- Job: closes the back of the head of a mobile hospital unit and lets warm air out. The electrics inside draw up to 300 W.
- Datum: rear edge of the steel deck, the unit's centre plane and the floor.
- Hood: its rear edge lies 20 mm ahead of the datum. It is about 475 mm wide at 682 mm height, narrows to about 460 mm, and ends about 1,022 mm up.
- Column cover below: ends at 681 mm, with its back about 11 mm behind the datum.
- Push handle: two 25 mm bars run straight back, 120 mm each side of centre, 940 mm up. Their brackets reach back to the datum.
- Feet: two printed blocks, 36 mm wide and 24 mm high, stand on the deck, 748 mm up and 60 mm each side of centre. They are bonded inside the cover's back and screwed to the deck.
- No opening may admit a finger. The surface is wiped daily with disinfectant.
- 60 a year, with little money for tools.

The brief wants a large, smooth, cheap cover in small numbers. I thermoform it from ABS with a 3 mm wall, since one simple mould suffices.

It is a shallow tray about 31 mm deep, open to the front and below. The back leans forward by 1 degree, and the top continues the hood's 12 degree slope. The upright corners have a 40 mm radius, which takes up the whole depth of the sides, so these leave the mould with about 13 degrees of draft or more. A gap of 1 mm to the hood hides small differences between two formed parts. At the handle's height the inside stays about 4 mm clear of the brackets.

Warm air leaves through 14 slots of 70 x 5 mm, together about 48 cm². They are too narrow for a finger, and 7 mm of wall stays between them. The handle's bars pass through 27 mm holes, 1 mm clear all round, so the cover carries none of the push. Slots and holes are cut after forming.

The model, in build123d:

```python
"""Head rear. The origin lies on the floor in the unit's centre plane, 288 mm ahead of the deck's rear edge; y points to the rear and z up."""

from functools import cache
from math import cos, radians, sin, tan
from build123d import *

WALL = 3
SEAM_Y, SEAM_GAP = -40, 1  # the seam at the hood's front edge, and the gap between two covers
HEAD_Z, HEAD_TOP, HEAD_HALF = 682, 1079, 244  # at the seam
HEAD_EDGE_R, DRAFT = 10, 1
TOP_CROWN = 4500
HEAD_REAR, HOOD_END, REAR_R = 300, 268, 40
CONSOLE_Y, CONSOLE_SLOPE = 10, 12
VENTS, VENT_SIZE = [(x, z) for x in (-45, 45) for z in range(800, 880, 12)], (70, 5)
HANDLE_X = 120
HANDLE_Z = 940
HANDLE_D = 25


def pair(x, y):
    return [(x, y), (-x, y)]


def slope(angle):
    return tan(radians(angle))


def crown(plane, radius, depth):
    """A cylinder that touches the plane from behind along its y axis, less depth."""
    with BuildPart(mode=Mode.PRIVATE) as roll:
        with Locations(plane.location * Pos(0, 0, -radius) * Rot(90, 0, 0) * Rot(0, 0, -90)):
            Cylinder(radius - depth, 1600)
    return roll.part


def leaning(point, angle):
    """A plane through point that faces forward and is tipped up by angle."""
    return Plane(point, (1, 0, 0), (0, -cos(radians(angle)), sin(radians(angle))))


def head_side(side, way):
    """The head's side wall; way is -1 before the seam and 1 behind it."""
    normal = Vector(side, way * slope(DRAFT), slope(DRAFT))
    return Plane((side * HEAD_HALF, SEAM_Y, HEAD_Z), Vector(0, 0, 1).cross(normal), normal)


def head_top(way):
    return leaning((0, SEAM_Y, HEAD_TOP), 90 + way * DRAFT)


CONSOLE = leaning((0, CONSOLE_Y, HEAD_TOP - 2), 90 + CONSOLE_SLOPE)
HEAD_BACK = leaning((0, HEAD_REAR, HEAD_Z), 180 - DRAFT)


def across(y):
    """A sketch plane square to y, with x across and y up."""
    return Plane.XZ.offset(-y)


@cache
def head_rear_body(inset):
    r = HEAD_EDGE_R
    with BuildPart() as head:
        with Locations((0, 130, 870)):
            Box(600, 460, 500)
        add(crown(head_top(1), TOP_CROWN, r), mode=Mode.INTERSECT)
        for plane in (head_side(1, 1), head_side(-1, 1), HEAD_BACK):
            split(bisect_by=plane.offset(-r), keep=Keep.BOTTOM)
        fillet([e for e in head.edges() if e.center().Y > HOOD_END - 20 and e.bounding_box().size.Z > 300], REAR_R - r)
        split(bisect_by=CONSOLE.offset(-r), keep=Keep.BOTTOM)
        offset(amount=r - inset, kind=Kind.ARC)
    return head.part


def shell(body, low, high):
    """The wall of a body, within the box from low to high."""
    with BuildPart(mode=Mode.PRIVATE) as cover:
        add(body(0))
        with Locations(Vector(low)):
            Box(*(Vector(high) - Vector(low)), align=Align.MIN, mode=Mode.INTERSECT)
        add(body(WALL), mode=Mode.SUBTRACT)
    return cover.part


@cache
def make_head_rear():
    with BuildPart() as cover:
        add(shell(head_rear_body, (-300, HOOD_END + SEAM_GAP, HEAD_Z), (300, 400, 1200)))
        with BuildSketch(across(HEAD_REAR + 1)):
            with Locations(*VENTS):
                SlotOverall(*VENT_SIZE)
            with Locations(*pair(HANDLE_X, HANDLE_Z)):
                Circle(HANDLE_D / 2 + 1)
        extrude(amount=15, mode=Mode.SUBTRACT)
    return cover.part


result = make_head_rear()
```
